This part holds the stepper motor that drives a plate carrier through a toothed belt. The motor is 42.3 mm square and weighs 0.21 kg, with a 22 mm pilot and M3 holes on a 31 mm square. Its shaft lies level, 25.8 mm above the chassis, and points forward; the belt runs 16 mm in front of the motor's face and pulls sideways with up to 40 N. Two M4 threads in the chassis lie 18 mm in front of that face, 16 mm to each side of the shaft. The belt's lower run passes 19 mm above the chassis, over the left thread. It works indoors, behind a spill lip, and 400 are needed a year.

A level motor above a flat chassis needs one upright face and one foot, so an angle bent from 2.5 mm 5052-H32 sheet does the job without milling.

- **Foot:** it points forward, under the belt, where the chassis threads are. With washers, the M4 heads end about 7 mm above the chassis, well under the belt's 19 mm.
- **Load:** at worst the belt's 40 N acts in its upper run, 32.1 mm up, which makes 1.29 N m. Across screws 32 mm apart that is only 40 N each.
- **Upright:** at 46 mm it is slightly wider than the motor and leaves 7.5 mm from the screw centres to its sides. It is 46.8 mm high.
- **Holes:** a 22.3 mm hole centres the motor's pilot, and four 3.4 mm holes take its screws.

The foot's holes lie 15.5 mm from the upright, clear of the bend's 2.5 mm inside radius. The blank is cut by laser, and small holes are drilled in a jig after bending, so the bend's tolerance doesn't shift them.

CAD program (CadQuery, mm):

```python
"""X motor mount. The chassis's top lies at z = 11, the motor's face at y = 214 and its shaft at x = 331; forward is -y."""

import math
import cadquery as cq

CHASSIS_Z = (6, 11)
FLOOR = CHASSIS_Z[1]
FOOT_Z = (FLOOR + 13, FLOOR + 19)
PULLEY_TEETH = 20
BELT_PITCH = 2
PITCH_R = PULLEY_TEETH * BELT_PITCH / (2 * math.pi)
BELT_BACK = 0.4
BELT_Z = FOOT_Z[1] + BELT_BACK + PITCH_R
X_MOTOR_X = 331
X_MOTOR_Y = 214
BRACKET_T = 2.5
PILOT_D = 38.1
CLEAR = {2: 2.4, 2.5: 2.9, 3: 3.4, 4: 4.5, 5: 5.5}
NEMA = {11: (28, 23, 22, 2.5), 17: (42.3, 31, 22, 3), 23: (56.4, 47.14, PILOT_D, 5.1)}  # side, bolt square, pilot, hole

X_MOTOR = cq.Workplane("XZ", origin=(X_MOTOR_X, X_MOTOR_Y - BRACKET_T, BELT_Z))
X_MOUNT_SCREWS = cq.Workplane("XY", origin=(X_MOTOR_X, 196, FLOOR + BRACKET_T))

mount = (
    cq.Workplane("YZ", origin=(X_MOTOR_X, 0, 0))
    .polyline([
        (188, FLOOR),
        (X_MOTOR_Y, FLOOR),
        (X_MOTOR_Y, BELT_Z + 21),
        (X_MOTOR_Y - BRACKET_T, BELT_Z + 21),
        (X_MOTOR_Y - BRACKET_T, FLOOR + BRACKET_T),
        (188, FLOOR + BRACKET_T),
    ])
    .close()
    .extrude(46 / 2, both=True)
)

# the bend
mount = (
    mount.edges("|X")
    .edges(cq.selectors.NearestToPointSelector((X_MOTOR_X, X_MOTOR_Y - BRACKET_T, FLOOR + BRACKET_T)))
    .fillet(BRACKET_T)
)
mount = (
    mount.edges("|X")
    .edges(cq.selectors.NearestToPointSelector((X_MOTOR_X, X_MOTOR_Y, FLOOR)))
    .fillet(2 * BRACKET_T)
)

# the motor's pilot and screws, then the screws into the chassis
mount = (
    mount.copyWorkplane(X_MOTOR)
    .hole(NEMA[17][2] + 0.3, BRACKET_T)
    .copyWorkplane(X_MOTOR)
    .rarray(NEMA[17][1], NEMA[17][1], 2, 2)
    .hole(CLEAR[3], BRACKET_T)
    .copyWorkplane(X_MOUNT_SCREWS)
    .rarray(32, 1, 2, 1)
    .hole(CLEAR[4], BRACKET_T)
)

result = mount
```
